- Left outer wall of a wardrobe in a heated bedroom; its outside shows. 15,000 a year.
- Datum: lower front corner of its inner face; y back, z up, mm.
- Three panels meet it at z 99.5, 438.5 and 1493.5: bolts at y 71 and 439, dowels at y 103 and 407.
- Three rails meet it, bolt/dowel: y 47.5 and 483.5, z 62/30; y 483.5, z 982/950.
- Bolts have 8 of thread; 8 mm dowels enter 11.
- The top rests at z 1786, with bolts and dowels at the panels' y, 7.5 outward. It covers 16.5 outward.
- Fittings use 14 mm screws through 2 to 2.5 mm plates. Hinges: y 55 and 75, 16 either side of z 526, 1196, 1686. Runners: y 55 and 407, z 133.5 and 293. Rail socket: y 256, z 1416 and 1456.
- Back nailed at y 494; two glides below.
- Load: 760 N down.

Strength hardly matters here: 760 N over 15 by 494 mm is 0.1 N/mm². It is highest over the two glides, which are 15 mm across: 380 N on 177 mm² is 2.15 N/mm², and MDF bears about 10. The fittings and the top set the thickness. The top covers 16.5 mm, so 15 mm MDF stays 1.5 mm inside its end, and an 18 mm board would stick out.

All holes are blind, because the outside shows. Bolt pilots are 9 mm deep, dowel holes 12 mm and screw pilots at most 12.5 mm, so at least 2.5 mm of board remains.

The top is held from below. Two cams sit in 12 mm deep pockets on the inner face, 34 mm under the upper edge, with the dowels between them.

The panel is a plain rectangle, sawn from faced sheet and bored on a CNC machine. Only the front edge is banded. The rear edge is hidden by the back, and the top covers the upper one.

The part in FreeCAD (millimetres):

```python
"""Left side, without its front band.

x = 0 is the middle of the thickness, so the brief's datum is at (7.5, 0, 0).
The datum is on the finished panel: the sawn board starts at y = 0.5, behind the band.
The cabinet's coordinates start 1 in front of the datum and 4 below it.
"""

import FreeCAD as App
import Part
from FreeCAD import Vector

DEPTH, HEIGHT = 498, 1805
T = 15
BAND_T = 0.5  # thickness of the band on the sawn edges that are seen or handled
THIN = 3  # backs and drawer bottoms
FRONT_Y = 1
GLIDE_H = 4
PLINTH_H, PLINTH_Y = 92, 41
REAR_Y = DEPTH - THIN
TOP_Z = HEIGHT - T
BOTTOM_Z = GLIDE_H + PLINTH_H
GAP = 2.5
FACE_Y = 4
INSIDE_Y = FACE_Y + T
FRONT_H = 157
FRONT_Z = [BOTTOM_Z + T + GAP + row * (FRONT_H + GAP) for row in range(2)]
DECK_Z, SHELF_Z = 435, 1490
CROSS_RAIL_Z = (DECK_Z + T + SHELF_Z - PLINTH_H) / 2
CROSS_RAIL_T = 18  # also the rear post: thicker, to keep their bolts and dowels away from the rear edges
BASE_RAIL_Y = REAR_Y - CROSS_RAIL_T  # under the rear post
PITCH, ROW_INSET = 32, 37  # System 32 drilling
RAIL_Y, RAIL_Z = (INSIDE_Y + REAR_Y) / 2, SHELF_Z - 50
SOCKET_WALL = 2.5
SOCKET_PITCH = 40
BOX_RISE = 7  # the runners of an open, drooping drawer clear the front below
CHANNEL_HOLE_Z = 17
RUNNER_HOLES = (ROW_INSET, ROW_INSET + 11 * PITCH)
HINGE_Z = (530, 1200, 1690)
PLATE_ROWS = (ROW_INSET, ROW_INSET + 20)  # the rear pair of screws holds a door that is pushed against its stop
CAM_POCKET, DOWEL_D, DOWEL_IN = 12, 8, 11
CAM_D, CAM_BACK, BOLT_BORE = 15, 34, 8  # standard 15 mm cam at 34 from the edge, with an 8 mm bore for its bolt
BOLT_PILOT, BOLT_THREAD, DOWEL_L = 5, 8, 30
FIX_Y = (72, 440)
DOWEL_Y = (FIX_Y[0] + PITCH, FIX_Y[1] - PITCH)
PILOT_D, SCREW_L, PLATE_T, TIP_ROOM = 2.5, 14, 2, 0.5

# Joints on the inner face, as (y, z) in the cabinet
long_seams = [z + T / 2 for z in (BOTTOM_Z, DECK_Z, SHELF_Z)]
short_seams = [
    (PLINTH_Y + T / 2, GLIDE_H + PLINTH_H / 2),
    (BASE_RAIL_Y + T / 2, GLIDE_H + PLINTH_H / 2),
    (REAR_Y - CROSS_RAIL_T + T / 2, CROSS_RAIL_Z + PLINTH_H / 2),
]
bolts = [(y, z) for z in long_seams for y in FIX_Y] + [(y, z + PITCH / 2) for y, z in short_seams]
dowels = [(y, z) for z in long_seams for y in DOWEL_Y] + [(y, z - PITCH / 2) for y, z in short_seams]

# Screws of the fittings
hinge_screws = [(INSIDE_Y + y, z + dz) for z in HINGE_Z for y in PLATE_ROWS for dz in (-PITCH / 2, PITCH / 2)]
runner_screws = [(INSIDE_Y + y, z + BOX_RISE + CHANNEL_HOLE_Z) for z in FRONT_Z for y in RUNNER_HOLES]
socket_screws = [(RAIL_Y, RAIL_Z + k * SOCKET_PITCH / 2) for k in (-1, 1)]


# Both faces are laid out in the cabinet's coordinates
def inner_face_holes(points, diameter, depth):
    return [
        Part.makeCylinder(diameter / 2, depth, Vector(T / 2, y - FRONT_Y, z - GLIDE_H), Vector(-1, 0, 0))
        for y, z in points
    ]


def head_holes(points, diameter, depth):
    return [
        Part.makeCylinder(diameter / 2, depth, Vector(0, y - FRONT_Y, TOP_Z - GLIDE_H), Vector(0, 0, -1))
        for y in points
    ]


# A board, cut short of its finished size by its band
side = Part.makeBox(T, REAR_Y - FRONT_Y - BAND_T, TOP_Z - GLIDE_H, Vector(-T / 2, BAND_T, 0))

# The side of a joint that takes the bolts' threads
holes = inner_face_holes(bolts, BOLT_PILOT, BOLT_THREAD + 1)
holes += inner_face_holes(dowels, DOWEL_D, DOWEL_IN + 1)
# Pilot holes for the screws of the fittings
holes += inner_face_holes(hinge_screws + runner_screws, PILOT_D, SCREW_L - PLATE_T + TIP_ROOM)
holes += inner_face_holes(socket_screws, PILOT_D, SCREW_L - SOCKET_WALL + TIP_ROOM)
# The side of a joint that takes the cams
holes += inner_face_holes([(y, TOP_Z - CAM_BACK) for y in FIX_Y], CAM_D, CAM_POCKET)
side = side.cut(holes)

side = side.cut(head_holes(FIX_Y, BOLT_BORE, CAM_BACK) + head_holes(DOWEL_Y, DOWEL_D, DOWEL_L - DOWEL_IN))

result = side
Part.show(result)
```
